Hot tubes run between a bath's steel mounting plate and the plastic control head above it. The gap needs a surround that lets room air through and steadies the tubes. Datum: pump shaft's axis, on the plate's top; x forward, in mm.

- Head's underside: z 14.5.
- Room: x -129 to 60, y ±89.
- Keep clear the fittings within x -109 to 39.1, y ±66.
- Two 12.7 tubes enter from the rear at y ±42, axes at z 7.35. They need support from below.
- Two 3.2 tubes enter at y ±58, axes at the same height.
- All four are lowered in from above, after this part is in place.
- An upright 12.7 cable tube stands at x -111, y -68.
- Tubes reach 200 °C; damp air.
- Quantity: 2,500 a year.

Four low walls on a flat rim do this job: a tray of 1 mm 304 stainless, laser cut and bent, 178 x 168 mm and 14.5 mm high, so that it just fills the gap. Stainless needs no paint beside hot tubes and can be welded to the plate.

The middle of the floor is cut out, leaving a rim 10.5 mm wide. This clears the fittings and still gives a face to weld. The rim's 1 mm thickness is also what the large tubes need: their undersides are at 7.35 - 6.35 = 1 mm, so they lie on it.

The rear wall has four notches, open at the top so that the tubes can be lowered in. The small tubes rest on the bottoms of theirs. An 18 mm hole relieves the rim round the cable tube.

Air passes through 26 slots of 19 x 2.8 mm, twelve in each side wall and two at the rear, about 13 cm² in all.

CAD program (build123d, mm):

```python
"""Riser. The brief's datum is at x 145, y 0, z 502.5 here; the axes point the same way."""

from build123d import *

DECK_Z = 500
SHEET_T = 1.5
CABLE_AT = (34, -68)
STOP_T = 1
PLATE_Z = DECK_Z + STOP_T
PLATE_TOP = PLATE_Z + SHEET_T
RISER_X, RISER, RISER_T, RISER_RIM = 106, (178, 168), 1, 10.5
SLOT, SLOT_PITCH, RISER_SLOT_ZS = (19, 2.8), 22.3, (509.3, 513.8)
PORT_TUBE = (12.7, 0.9, 25)
PORT_Y = 42
PORT_Z = PLATE_TOP + RISER_T + PORT_TUBE[0] / 2  # the tubes lie on the riser's rim
THIN_TUBE = (3.2, 0.7, 7)
THIN_Y = 58
TRAY_POST_L = 16
HEAD_Z = PLATE_Z + TRAY_POST_L
CUT = Mode.SUBTRACT


def level(z):
    return Plane.XY.offset(z)


def across(x):
    return Plane.YZ.offset(x)


def rods(plane, d, spots, length, taper=0, mode=Mode.ADD):
    with BuildSketch(plane) as sketch, Locations(*spots):
        Circle(d / 2)
    extrude(sketch.sketch, length, taper=taper, mode=mode)


def holes(plane, d, spots, reach=2):
    rods(plane.offset(-reach), d, spots, 2 * reach, mode=CUT)


def pads(plane, size, spots, length, r=0, taper=0, mode=Mode.ADD):
    """Rectangles with corner radius r; half their width makes slots or circles of them."""
    with BuildSketch(plane) as sketch, Locations(*spots):
        if not r:
            Rectangle(*size)
        elif r < min(size) / 2:
            RectangleRounded(*size, r)
        elif size[0] == size[1]:
            Circle(r)
        else:
            SlotOverall(max(size), min(size), rotation=90 * (size[1] > size[0]))
    extrude(sketch.sketch, length, taper=taper, mode=mode)


def windows(plane, size, spots, r=1, reach=2):
    pads(plane.offset(-reach), size, spots, 2 * reach, r, mode=CUT)


def folded(plane, corners, t, start, end):
    """Sheet bent round outside corners that run anticlockwise; the inside radius is one thickness."""
    with BuildSketch(plane.offset(start)) as section:
        with BuildLine():
            FilletPolyline(*corners, radius=2 * t)
            offset(amount=t, side=Side.LEFT)
        make_face()
    extrude(section.sketch, end - start, dir=plane.z_dir)


def pan(plane, length, width, depth, t):
    """Sheet on the plane with four flanges, relieved and closed at the corners."""
    relief = 2 * t + 0.5
    with BuildPart() as part:
        for side, span, run, gap in ((Plane.XZ, length / 2, width / 2, t + 0.2), (Plane.YZ, width / 2, length / 2, 0)):
            folded(side, [(-span, depth), (-span, 0), (span, 0), (span, depth)], t, relief - run, run - relief)
            pads(side.offset(gap - run), (t, depth - relief), [(s * (span - t / 2), (depth + relief) / 2) for s in (-1, 1)], 2 * (run - gap))
    add(plane.location * part.part)


rear, (low, high) = across(RISER_X - RISER[0] / 2), RISER_SLOT_ZS
slots = [(RISER_X + k * SLOT_PITCH, z) for z, n in ((low, 3), (high, 2)) for k in range(-n, n + 1)]
with BuildPart() as part:
    pan(Plane((RISER_X, 0, PLATE_TOP)), *RISER, HEAD_Z - PLATE_TOP, RISER_T)
    windows(level(PLATE_TOP), [size - 2 * RISER_RIM for size in RISER], [(RISER_X, 0)], 3)
    holes(level(PLATE_TOP), 18, [CABLE_AT])
    windows(Plane.XZ, SLOT, slots, SLOT[1] / 2, RISER[1])
    windows(rear, SLOT, [(-20, low), (-20, high)], SLOT[1] / 2)
    for s in (-1, 1):  # the tubes are tacked in their gaps; the thin tubes' open upward like the ports'
        windows(rear, (5, 20), [(s * THIN_Y, PORT_Z - THIN_TUBE[0] / 2 + 10)], 2.5)
        windows(rear, (PORT_TUBE[0] + 0.1, 40), [(s * PORT_Y, PORT_Z)], 0, 4)

result = part.part
```
